Our platform lift has four main pivots, two at the base and two where its arms cross. One pin should serve them all.

The datum is the outer face of a 6 mm stainless flag with a 35 hole. The flag is screwed to the frame, and the pin's end is fixed in it so that the pin can't turn or wander. At the base, a fixed sleeve of 35 bore supports the pin from 12 to 48, and the moving arm's bronze bush, also 35 bore, runs from 51 to 107. Where the arms cross, the fixed bush runs from 7 to 63 and the moving one from 66 to 122. There the pin may reach 133 at most.

Worst load is 24 kN across a pin, when the lift's relief valve opens. The arms swing 96 degrees or less, slowly, in salt water and sand. The moving bush needs grease from an M10 × 1 nipple at the datum end. We use 240 a year.

Sea water gets at the pin wherever grease is missing, so it is stainless 316, turned from bar and passivated. It welds to the stainless flag.

The pin is 34.8 mm across, 0.2 mm under the bores. The load acts about 31 mm from the support's edge: 24 kN × 31 mm / 4,120 mm³ = 181 MPa. That is close to the steel's yield of about 200 MPa, but it occurs only at the relief valve.

A length of 125 mm covers the farthest bush, which ends at 122, and stays short of the 133 limit. Chamfers of 1 mm lead it into the bores.

The grease hole decides whether one pin can serve both places. The moving bushes share the stretch from 66 to 107, so a 4 mm cross hole at 85 feeds either. A 9 mm bore leads to it from the nipple's thread, along the axis, where it costs almost no strength.

The part in build123d (millimetres):

```python
"""Pivot pin."""

import math
from build123d import *

NIPPLE_D, NIPPLE_PITCH, NIPPLE_TAPPED, CROSS_HOLE = 10, 1, 10, 4  # grease ways, for nipples DIN 71412
PIN_D = 35
PIN_PLAY = 0.2
FLAG_T = 6
PIN_L = 125
PIN_GREASE_AT = 85
BOTTOM = (Align.CENTER, Align.CENTER, Align.MIN)


def sleeve(outside, bore, z0, z1, edge=0.5):
    """A turned ring on z, with its edges broken."""
    with BuildPart() as ring:
        with Locations((0, 0, z0)):
            Cylinder(outside / 2, z1 - z0, align=BOTTOM)
            if bore:
                Cylinder(bore / 2, z1 - z0, align=BOTTOM, mode=Mode.SUBTRACT)
        if edge:
            chamfer(ring.edges().filter_by(GeomType.CIRCLE), edge)
    return ring.part


def drum(d, start, end, mode=Mode.ADD):
    """Adds a cylinder between two points to the piece being built."""
    way = Vector(end) - Vector(start)
    add(Solid.make_cylinder(d / 2, way.length, Plane(start, z_dir=way)), mode=mode)


def grease_way(mouth, outlet):
    """Drills the piece being built along z from a nipple's thread at this end, and across to its outside at the outlet."""
    way = math.copysign(1, outlet - mouth)
    drum(NIPPLE_D, (0, 0, mouth), (0, 0, mouth + way * NIPPLE_TAPPED), Mode.SUBTRACT)
    drum(NIPPLE_D - NIPPLE_PITCH, (0, 0, mouth), (0, 0, outlet + way * CROSS_HOLE), Mode.SUBTRACT)
    drum(CROSS_HOLE, (0, 0, outlet), (0, 30, outlet), Mode.SUBTRACT)


def pin(d, length, nipple, outlet):
    """The end at z = FLAG_T is welded into its flag, flush with the outer face, the datum; distances from the datum run toward -z."""
    with BuildPart() as body:
        add(sleeve(d - PIN_PLAY, 0, FLAG_T - length, FLAG_T, 1))
        grease_way(nipple, outlet)
    return body.part


PIVOT_PIN_WAY = (FLAG_T, FLAG_T - PIN_GREASE_AT)

result = pin(PIN_D, PIN_L, *PIVOT_PIN_WAY)
```
